Wanted: 300,000 hinge pins a year for the plastic tracks of a small indoor robot vehicle.

- Each joins two links whose eyes alternate over a width of 40.4 mm. One link's bores are 2.05 mm, up to 2.14 as moulded, and its outermost eyes are 8.4 mm wide. The other link's bores are 2.2 mm and must turn freely.
- The pin must stay put sideways while the joint flexes with every wheel it passes.
- Beside the outer eye there is a space 3.9 mm wide and 1.8 deep before the track's edge. Nothing may stand out of it.
- Track tension reaches 72 N.
- Pupils assemble and repair tracks with a hammer and punch, so the pin must find its way through several eyes in a row, and be reusable.
- Wet shoes and dusty floors are normal; rust would seize the joint.

The pin has to grip one link and let the other turn. A plain 2 mm shank runs freely in the 2.2 mm bores. Under the head, a straight knurl 3 mm long and 2.25 mm across bites into the outer eye. Even in a 2.14 mm bore it still overlaps by 0.11 mm.

The head, 3 mm across and 0.7 high, stops the pin at the right depth and stays inside the space beside the eye. The shank ends flush with the far eye, 40.4 mm away. Its last 0.8 mm tapers to 1.2 mm across, to lead it through the row of eyes. If a bore has worn from the knurl, the pin can go back in from the other edge, where the eye is fresh.

Stainless 304 wire resists rust. Heading forms head and point in one blow with almost no waste, and the knurl is rolled afterwards. Strength is no issue: 72 N on just two sections of 3.1 mm² is under 12 MPa.

The part in FreeCAD (millimetres):

```python
"""Track pin."""

import FreeCAD as App
import Part
from FreeCAD import Vector

LEAD_IN = 0.3
FIXED_EYES = [(2.6, 6.8), (11.8, 20.2)]  # from and to on each half; these carry the pin
PIN_D, PIN_HEAD_D, PIN_HEAD_H, PIN_KNURL, KNURL_D, PIN_POINT = 2, 3, 0.7, 3, 2.25, (0.8, 0.4)  # straight knurl DIN 82 RAA 0.5, whose crests bite in the widest moulded bore
PIN_L = 2 * FIXED_EYES[-1][1]


def pin_profile():
    """In (radius, z), from the point over the knurl to the head."""
    shank, band, head = PIN_D / 2, KNURL_D / 2, PIN_HEAD_D / 2
    length, taper = PIN_POINT
    return [(0, -PIN_L), (shank - taper, -PIN_L), (shank, length - PIN_L), (shank, -PIN_KNURL), (band, LEAD_IN - PIN_KNURL), (band, 0), (head, 0), (head, PIN_HEAD_H), (0, PIN_HEAD_H)]


points = [Vector(r, 0, z) for r, z in pin_profile()]
profile = Part.Face(Part.makePolygon(points + points[:1]))
pin = profile.revolve(Vector(0, 0, 0), Vector(0, 0, 1), 360)

result = pin
Part.show(result)
```
